- Function: holds a three-cone cutting tip and brings fuel, preheat oxygen and cutting oxygen to it separately.
- Datum: torch axis, and the plane where the tip's 30° cone is 15.5 across; heights upward.
- Tip: fuel groove from 2.5 to 5, preheat groove from 8 to 10.5, nose with the cutting bore at 13.5. Flange 19.5 across, from -4.5 to -1.
- Tip nut: M22 x 1.5 male, from -14 to -4.5, tightened to 20 N m.
- Three tubes, 6 x 0.75, come from above: fuel at radius 8.5 and 150°, preheat at 7 and 30°, cutting oxygen at 5 and 270°. They are brazed in.
- Surrounding tube: bore 25. Its M3 screws enter at 20.5 high, at 210° and 330°; an M2.5 screw at 22.4, at 90°.
- Oxygen 4.5 bar, propane 0.3, test 8. Hot tip.

Separation decides the inside. One 30° cone seats all three lands, so a single tool pass makes them concentric. Two ring grooves in it, 19.5 and 14.5 across and 2.5 high, face the tip's grooves and feed them all round. Cutting oxygen enters an 8 mm chamber above the nose.

The fuel's drilling sits at radius 9.5, further out than its tube but still within the tube's bore. So it passes the preheat groove with 1 mm of brass between.

The body is 24.92 across and 38 long. Round the M22 thread that leaves a wall of 1.46 mm. 20 N m pulls with about 20 / (0.2 × 0.022) = 4.5 kN; over 108 mm² that is 42 MPa, acceptable even for brass softened by brazing.

Above the chamber, 7 mm of solid takes the tube sockets, 4 deep, and the screws. It is turned and milled from bar, with stock left on the cone: seat and thread are finished after brazing, when heat can no longer move them.

The part in build123d (millimetres):

```python
"""Mixer. Holds the mixing tip, and brings each gas to its own seat.

z runs up the torch axis; the brief's datum plane, where the cone is 15.5 across, lies at z = -40.
"""

import math
from dataclasses import dataclass, replace
from build123d import *

Y = Vector(0, 1, 0)
Z = Vector(0, 0, 1)
PITCH = {2.5: 0.45, 3: 0.5, 4: 0.7, 5: 0.8, 6: 1, 8: 1.25, 10: 1.5, 16: 2}  # ISO 261, coarse
FINE_MODULE = 0.8
FINE_PITCH = math.pi * FINE_MODULE
TORCH_BORE = 25
SPIGOT_PLAY = 0.08
TIP_THREAD_D = 22
TIP_PITCH = 1.5
MIXER_Z = -52
MIXER_TOP = -14
TIP_SEAT_Z = -40
TIP_SEAT_D = 15.5
TIP_CONE = 30
CUTTING_D = 8
CUTTING_Z = -21
RING_W, RINGS = 2.5, dict(red=(-37.5, 19.5), blue=(-32, 14.5))  # between the lands: lower edge and diameter
TUBE_D = 6
TUBE_SEAT = 4
TUBE_R = dict(red=8.5, blue=7, black=5)
INLET_ANGLES = dict(red=150, blue=30, black=270)  # fuel, preheat oxygen, cutting oxygen
RACK_SCREWS = (-7 * FINE_PITCH, 47)  # heights of the two M2.5 screws that hold a rack on the surrounding tube; only the first enters this part
RACK_SCREW_D = 2.5
BARREL_SCREW_D = 3
BARREL_SCREW_ANGLES = (210, 330)
BARREL_SCREW_Z = (-19.5, 48.5)


def sin(angle):
    return math.sin(math.radians(angle))


def cos(angle):
    return math.cos(math.radians(angle))


def tan(angle):
    return math.tan(math.radians(angle))


def polar(r, angle, z=0):
    return Vector(r * cos(angle), r * sin(angle), z)


def facing(at, way=Z, side=None):
    """The place at a point with its z along way, and its x along side."""
    return Location(Plane(Vector(at), x_dir=side, z_dir=way))


def outline(corners, plane=Plane.XY):
    """A sketch through corners (u, v), anticlockwise; a third number rounds that corner."""
    with BuildSketch(plane) as sketch:
        Polygon(*(c[:2] for c in corners), align=None)
        for u, v, radius in (c for c in corners if len(c) > 2):
            fillet(sketch.vertices().sort_by_distance((u, v, 0))[0], radius)
    return sketch.sketch


def half_section(corners, rounds=()):
    """The half section of a turned piece through (diameter, z); a third number chamfers that corner, rounds lists (diameter, z, radius)."""
    spots, points = [Vector(c[0] / 2, c[1]) for c in corners], []
    for k, (corner, spot) in enumerate(zip(corners, spots)):
        beside = (spots[k - 1], spots[(k + 1) % len(spots)]) if len(corner) > 2 and corner[2] else ()
        points += [spot + (other - spot).normalized() * corner[2] for other in beside] or [spot]
    radii = {(d / 2, z): (r,) for d, z, r in rounds}
    return outline([(p.X, p.Y, *radii.get((p.X, p.Y), ())) for p in points], Plane.XZ)


@dataclass(frozen=True)
class Bore:
    """A machined hole: its mouth, the way in, diameter and depth. A pitch makes it a thread, drilled on by beyond; fit means reamed or bored."""

    at: Vector
    along: Vector
    d: float
    depth: float
    pitch: float = 0
    beyond: float = 0
    lead: float = 0
    fit: bool = False

    @property
    def core(self):
        return round(self.d - self.pitch + 1e-6, 1) if self.pitch else self.d

    @property
    def thread(self):
        return dict(male=False, d=self.d, pitch=self.pitch, **{"from": list(Vector(self.at)), "to": list(Vector(self.at) + self.along * self.depth)})


def tapped(at, along, d, depth, through=False, pitch=None):
    pitch = pitch or PITCH[d]
    return Bore(at, along, d, depth, pitch, 0 if through else round(2.5 * pitch, 1))


def cut(*bores):
    for b in bores:
        mouth = [(b.d + 2 * b.lead, 0), (b.d, b.lead)] if b.lead else [(b.d, 0)]
        tail = [(b.core, b.depth), (b.core, b.depth + b.beyond)] if b.beyond else []
        place = facing(b.at, b.along)
        revolve(place * half_section([(0, 0), *mouth, (b.d, b.depth), *tail, (0, b.depth + b.beyond)]), Axis(b.at, b.along), mode=Mode.SUBTRACT)


SPIGOT_FIT = TORCH_BORE - SPIGOT_PLAY
TUBES = {gas: polar(TUBE_R[gas], angle) for gas, angle in INLET_ANGLES.items()}
MIXER_SEATS = [Bore(at + Z * MIXER_TOP, -Z, TUBE_D + 0.1, TUBE_SEAT) for at in TUBES.values()]
WAYS = dict(red=(9.5, 2.5, RINGS["red"][0] + 1), blue=(TUBE_R["blue"], 2.5, RINGS["blue"][0] + 1), black=(TUBE_R["black"], 4, CUTTING_Z - 4))
MIXER_WAYS = [Bore(polar(r, INLET_ANGLES[gas], MIXER_TOP - TUBE_SEAT), -Z, d, MIXER_TOP - TUBE_SEAT - end) for gas, (r, d, end) in WAYS.items()]
MIXER_THREAD = Bore((0, 0, MIXER_Z), Z, TIP_THREAD_D, 9.5, TIP_PITCH, TIP_SEAT_Z - MIXER_Z - 9.5)
MIXER_TAP, HEAD_TAP = (tapped((0, SPIGOT_FIT / 2, z), -Y, RACK_SCREW_D, 6) for z in RACK_SCREWS)
MIXER_BARREL_TAPS, HEAD_BARREL_TAPS = ([replace(tapped(polar(SPIGOT_FIT / 2, a, z), -polar(1, a), BARREL_SCREW_D, 5.8), lead=1) for a in BARREL_SCREW_ANGLES] for z in BARREL_SCREW_Z)


def tip_cone(z, stock=0):
    """A corner on the tip's seat."""
    return TIP_SEAT_D - 2 * stock - 2 * (z - TIP_SEAT_Z) * tan(TIP_CONE / 2), z


def mixer_blank(stock=0):
    """The stock lies on the tip's seat."""
    core, cone_end = MIXER_THREAD.core, TIP_SEAT_Z + (TIP_SEAT_D - 2 * stock - CUTTING_D) / 2 / tan(TIP_CONE / 2)
    with BuildPart() as blank:
        revolve(half_section([(core, MIXER_Z), (SPIGOT_FIT, MIXER_Z, 0.5), (SPIGOT_FIT, MIXER_TOP, 0.3), (0, MIXER_TOP), (0, CUTTING_Z), (CUTTING_D, CUTTING_Z), tip_cone(cone_end, stock),
                              tip_cone(TIP_SEAT_Z, stock), (core, TIP_SEAT_Z)]), Axis.Z)
    return blank.part


with BuildPart() as mixer:
    add(mixer_blank())
    cut(MIXER_THREAD, *(Bore((0, 0, z), Z, d, RING_W) for z, d in RINGS.values()), *MIXER_SEATS, *MIXER_WAYS, MIXER_TAP, *MIXER_BARREL_TAPS)

result = mixer.part
```
